Snips must stay shut in a pouch and open with the thumb of the hand that holds them. This part swings on one handle and catches a post on the other.

Origin: the pivot, a 5.89 mm shoulder under a 9.5 mm screw head. A wave washer, 11 mm across, lies on the handle and lifts this part 0.7 mm off it, pressing with 110 to 165 N for friction. The shoulder's length will be cut to suit your part.

The post is 7 mm in diameter and stands 23.4 mm from the pivot when latched. Its head starts 2.8 mm above the handle's face. The return spring pulls the post away from the pivot with about 40 N. A full squeeze brings it 1.2 mm nearer. The part must not slip off unless the handles are squeezed.

The thumb has up to 15 N to give, sideways. Outdoor use; 100,000 a year.

It is a flat hook with something for the thumb to push, so it is stamped from 1.5 mm C45 strip in a progressive die, then hardened, tumbled and nickel-plated. At that thickness it passes 0.6 mm below the post's head.

The pivot hole is 6.09 mm. The notch opens sideways and is 9.1 mm wide, so the 7 mm post has 2.1 mm to move when the handles are squeezed. The far flank lies 26.9 mm from the pivot, where the spring pulls the post against it. A nose at the mouth stands about 0.4 mm into the post's path. The 1.2 mm squeeze clears it, and without a squeeze the post stays in.

For the thumb, one long edge is bent up into a flange 16.7 mm long that rises 7 mm from the underside, with a 2.3 mm inside radius. The plate also has a raised oval, 1.4 mm high.

The model, in FreeCAD:

```python
"""Latch."""

import math

import FreeCAD as App
import Part
from FreeCAD import Vector

LINK = (54, 11.7)  # the latch's pivot, measured from the blades' pivot; the latched post stands at (54, -11.7)
FIT = 0.11  # running clearance in a reamed hole, 0.1 once the screw is plated
PIN_HOLE = 6
PIN_D = PIN_HOLE - FIT
LATCH_T, LATCH_R, LATCH_BEND_R = 1.5, 6.5, 2.3
LATCH_HOLE = PIN_D + 0.2
FLANGE_X, FLANGE_Y = 7, (-24, -7.3)
FLANGE_H, FLANGE_CORNER = 7, 1
OVAL_AT, OVAL_L, OVAL_W, OVAL_H = (1.4, -10.5), 5.6, 2.6, 1.4  # the flat top of the raised oval
POST_D, NOTCH_R = 7, 3.4
HOOK_Y = -2 * LINK[1] - POST_D / 2  # the flank that holds the post
NOTCH_W, NOSE = POST_D + 2.1, 0.45  # the nose keeps the post in until the handles are squeezed
LATCH_OUTLINE = [(LATCH_R, LATCH_R, 6.4), (-7.7, LATCH_R, 6.4), (-5, -9, 20), (-4.4, HOOK_Y + NOTCH_W, 1.5),
                 (5.7, HOOK_Y + NOTCH_W, NOTCH_R), (2.2, HOOK_Y, NOTCH_R), (-0.7, HOOK_Y, NOTCH_R), (-1.8, HOOK_Y + NOSE, 1),
                 (-5.4, HOOK_Y + 0.9, 1.1), (-6.6, HOOK_Y - 0.9, 1.1), (1.4, -33.4, 2), (FLANGE_X, -24.8, 0.8),
                 (FLANGE_X, FLANGE_Y[1], 0), (LATCH_R, FLANGE_Y[1], 0)]


def corner_arc(before, corner, after):
    """Start, middle and end of the arc that rounds a corner (x, y, radius)."""
    p, r = Vector(*corner[:2]), corner[2]
    a = (Vector(*before[:2]) - p).normalize()
    b = (Vector(*after[:2]) - p).normalize()
    half = a.getAngle(b) / 2
    reach = r / math.tan(half)
    middle = p + (a + b).normalize() * (r / math.sin(half) - r)
    return [p + a * reach, middle, p + b * reach]


arcs = [corner_arc(LATCH_OUTLINE[i - 1], corner, LATCH_OUTLINE[(i + 1) % len(LATCH_OUTLINE)])
        for i, corner in enumerate(LATCH_OUTLINE)]

# the two arcs on the flank that holds the post overlap slightly, so they meet where they cross
x1, x2 = arcs[5][2].x, arcs[6][0].x
crossing = Vector((x1 + x2) / 2, HOOK_Y + NOTCH_R - math.sqrt(NOTCH_R**2 - ((x2 - x1) / 2) ** 2))
arcs[5][2] = arcs[6][0] = crossing

outline = []
for i, (start, middle, end) in enumerate(arcs):
    if i != 6:
        outline.append(Part.LineSegment(arcs[i - 1][2], start).toShape())
    if LATCH_OUTLINE[i][2] > 0:
        outline.append(Part.Arc(start, middle, end).toShape())
plate = Part.Face(Part.Wire(outline)).extrude(Vector(0, 0, LATCH_T))

# thumb flange
outer = LATCH_BEND_R + LATCH_T
s = math.sqrt(0.5)
y = FLANGE_Y[1]
p1 = Vector(FLANGE_X, y, 0)
p2 = Vector(FLANGE_X + outer, y, outer)
p3 = Vector(FLANGE_X + outer, y, FLANGE_H)
p4 = Vector(FLANGE_X + LATCH_BEND_R, y, FLANGE_H)
p5 = Vector(FLANGE_X + LATCH_BEND_R, y, outer)
p6 = Vector(FLANGE_X, y, LATCH_T)
profile = Part.Wire([
    Part.Arc(p1, Vector(FLANGE_X + outer * s, y, outer - outer * s), p2).toShape(),
    Part.LineSegment(p2, p3).toShape(),
    Part.LineSegment(p3, p4).toShape(),
    Part.LineSegment(p4, p5).toShape(),
    Part.Arc(p5, Vector(FLANGE_X + LATCH_BEND_R * s, y, outer - LATCH_BEND_R * s), p6).toShape(),
    Part.LineSegment(p6, p1).toShape(),
])
flange = Part.Face(profile).extrude(Vector(0, FLANGE_Y[0] - FLANGE_Y[1], 0))
corners = [e for e in flange.Edges
           if all(abs(v.Z - FLANGE_H) < 1e-6 for v in e.Vertexes)
           and abs(e.Vertexes[0].Y - e.Vertexes[-1].Y) < 1e-6]
flange = flange.makeFillet(FLANGE_CORNER, corners)

# raised oval
straight = OVAL_L - OVAL_W
top_r = OVAL_W / 2
base_r = top_r + OVAL_H
middle = Part.Face(Part.makePolygon([
    Vector(-base_r, -straight / 2, 0),
    Vector(base_r, -straight / 2, 0),
    Vector(top_r, -straight / 2, OVAL_H),
    Vector(-top_r, -straight / 2, OVAL_H),
    Vector(-base_r, -straight / 2, 0),
])).extrude(Vector(0, straight, 0))
end = Part.makeCone(base_r, top_r, OVAL_H, Vector(0, straight / 2, 0), Vector(0, 0, 1), 180)
other_end = end.rotated(Vector(0, 0, 0), Vector(0, 0, 1), 180)
pocket = middle.multiFuse([end, other_end]).removeSplitter().translated(Vector(*OVAL_AT))

oval = pocket.translated(Vector(0, 0, LATCH_T))
rim = [e for e in oval.Edges if all(abs(v.Z - LATCH_T - OVAL_H) < 1e-6 for v in e.Vertexes)]
oval = oval.makeFillet(0.8, rim)

pin_hole = Part.makeCylinder(LATCH_HOLE / 2, 2 * LATCH_T, Vector(0, 0, -LATCH_T / 2))

result = plate.multiFuse([flange, oval]).cut(pocket).cut(pin_hole).removeSplitter()
Part.show(result)
```
